Design the tool that cuts a seed furrow under a sowing unit and closes it again. Datum: the seed spout's axis at the soil surface, x forward, y left, z up.

- Spout: 20 mm outside, ending at z = 52. Seed must fall freely to the furrow's floor.
- Unit side plates: inner faces at y = +38.5 and −55.5. Upright slots for M6 bolts at x = −86 and −122, with bolt centres from z = 90 to 110.
- That travel must set furrows from 30 to 10 mm deep.
- A separate 6 mm wear share is welded to the front edge.
- Room: a hoe sweeps beyond x = 65, and from x = 15 near the left side plate; a press wheel starts at x = −231.
- Load: 200 N rearward near the tip, in stony, abrasive soil.
- 240 a year.

Soil wear picks the material: 2 mm wear plate of 450 HB. One laser-cut strip, folded nine times from tail to tail, makes both sides and the pointed nose, so the leading corner has no seam. The folds have an inside radius of 7 mm, 3.5 times the thickness. Plate this hard needs about 3 to 3.5 times; at 4 mm, only twice, the nose would be likely to crack. The nose ends 28 mm ahead of the spout's axis, 3.7 mm further back than the tighter fold would put it, and the share's designer is asked to set the share back by the same 3.7 mm.

The keel is 28 mm wide outside and 24 mm inside, which clears the 20 mm spout by 2 mm a side. The bolt holes are 120 mm above its sole, so the slots give exactly 30 to 10 mm of depth.

Behind the spout the sides spread to the unit's plates. Their lower edge is 31 mm above the sole and stays out of the soil even at full depth, so only the narrow keel cuts. The tails then turn in and down to push soil over the seed. They reach 9 mm above the sole: 21 mm into the soil at the deepest setting, but only 1 mm at the shallowest, where covering must be tested. They end 20 mm ahead of the press wheel.

The part in FreeCAD (millimetres):

```python
"""Opener. A narrow keel under the seed spout. Its cheeks spread above the soil to the side plates, and their tails turn in and down to cover the seed.
The origin is in the middle of the row, not at the spout: the spout's axis is at x = -69, y = 8.5, and the soil at z = 110, with the furrow set 15 deep."""

import math

import FreeCAD as App
import Part
from FreeCAD import Vector

SIDES = (-1, 1)
Z = Vector(0, 0, 1)
XZ = App.Placement(Vector(0, 0, 0), App.Rotation(Vector(1, 0, 0), 90))
CLEAR = {3: 3.4, 4: 4.5, 5: 5.5, 6: 6.6, 8: 9, 10: 11, 12: 13.5}  # clearance holes
UNIT_HALF = 50
UNIT_T = 3
UNIT_IN = UNIT_HALF - UNIT_T
DECK_X = (-290, 85)
DECK_TOP = 256
OPENER_T = 2
KEEL_W = 26
KEEL_Z = (95, 183)
OPENER_BOLTS = [(x, 215) for x in (-155, -191)]
OPENER_R, NOSE_X, NOSE_L, TAIL_X, TAIL_GAP, CHEEK_Z, TAIL_Z = 7, -32, 26, (-215, -280), 36, 126, (104, 122)  # the radius inside the folds is 3.5 times the thickness, for 450 HB
METER_Y = -6
METER_WALL = 4
ROLLER_W = 20
METER_MID = METER_WALL + 0.5 + ROLLER_W / 2
SEED_Y = METER_Y + METER_MID


def outline(points):
    """A polygon; a third number rounds that corner."""
    corners = []
    for before, p, after in zip(points[-1:] + points[:-1], points, points[1:] + points[:1]):
        corner = Vector(p[0], p[1], 0)
        if len(p) > 2:
            r = p[2]
            a = (Vector(before[0], before[1], 0) - corner).normalize()
            b = (Vector(after[0], after[1], 0) - corner).normalize()
            half = a.getAngle(b) / 2
            reach = r / math.tan(half)
            middle = corner + (a + b).normalize() * (r / math.sin(half) - r)
            corners.append((corner + a * reach, middle, corner + b * reach))
        else:
            corners.append((corner,))
    edges = []
    for c, following in zip(corners, corners[1:] + corners[:1]):
        if len(c) > 1:
            edges.append(Part.Arc(*c).toShape())
        edges.append(Part.LineSegment(c[-1], following[0]).toShape())
    return Part.Face(Part.Wire(edges))


def beside(line, gap):
    """A polyline moved to its left."""
    ways = [(Vector(*b) - Vector(*a)).normalize() for a, b in zip(line, line[1:])]
    lefts = [Z.cross(w) for w in ways]
    moved = [Vector(*p) + (a + b) * (gap / (1 + a.dot(b))) for p, a, b in zip(line, lefts[:1] + lefts, lefts + lefts[-1:])]
    return [(v.x, v.y) for v in moved]


def band(line, t, r):
    """The section of sheet that is bent along a middle line, with r inside each bend."""
    turns = [0, *((Vector(*b) - Vector(*a)).cross(Vector(*c) - Vector(*b)).z for a, b, c in zip(line, line[1:], line[2:])), 0]
    left, right = ([(*p, r if turn * s > 0 else r + t) if turn else p for p, turn in zip(beside(line, s * t / 2), turns)] for s in (1, -1))
    return outline(left + right[::-1])


def plate(points, t, plane):
    """An outline with its thickness centred on a plane."""
    solid = outline(points).extrude(Z * t)
    solid.translate(Z * (-t / 2))
    return solid.transformed(plane.toMatrix())


def flank(s):
    return [(NOSE_X - NOSE_L, SEED_Y + s * KEEL_W / 2), (-98, SEED_Y + s * KEEL_W / 2), (-138, s * wing), (TAIL_X[0], s * wing), (TAIL_X[1], SEED_Y + s * TAIL_GAP / 2)]


wing, (sole, top) = UNIT_IN - OPENER_T / 2, KEEL_Z
edge = [(0, sole), (0, top), (-143, top), (-143, 232, 4), (-203, 232, 4), (-203, top), (DECK_X[0], top), (DECK_X[0], CHEEK_Z), (-92, CHEEK_Z), (-82, sole)]

p = band([*flank(-1)[::-1], (NOSE_X, SEED_Y), *flank(1)], OPENER_T, OPENER_R).extrude(Z * DECK_TOP)
p = p.common(plate(edge, 2 * UNIT_HALF, XZ))
for s in SIDES:
    root, tip = (Vector(*at) for at in flank(s)[-2:])
    way = tip - root
    end = way.Length
    tail = App.Placement(root, App.Rotation(Z, math.degrees(math.atan2(way.y, way.x))) * XZ.Rotation)
    p = p.fuse(plate([(8, CHEEK_Z), (end - 25, TAIL_Z[0]), (end, TAIL_Z[0], 4), (end, CHEEK_Z)], OPENER_T, tail)).removeSplitter()
    p = p.cut(plate([(8, top), (end, TAIL_Z[1]), (end + 1, top)], 2 * OPENER_T, tail))
for x, z in OPENER_BOLTS:
    p = p.cut(Part.makeCylinder(CLEAR[6] / 2, 2 * UNIT_HALF, Vector(x, -UNIT_HALF, z), Vector(0, 1, 0)))

result = p.removeSplitter()
Part.show(result)
```
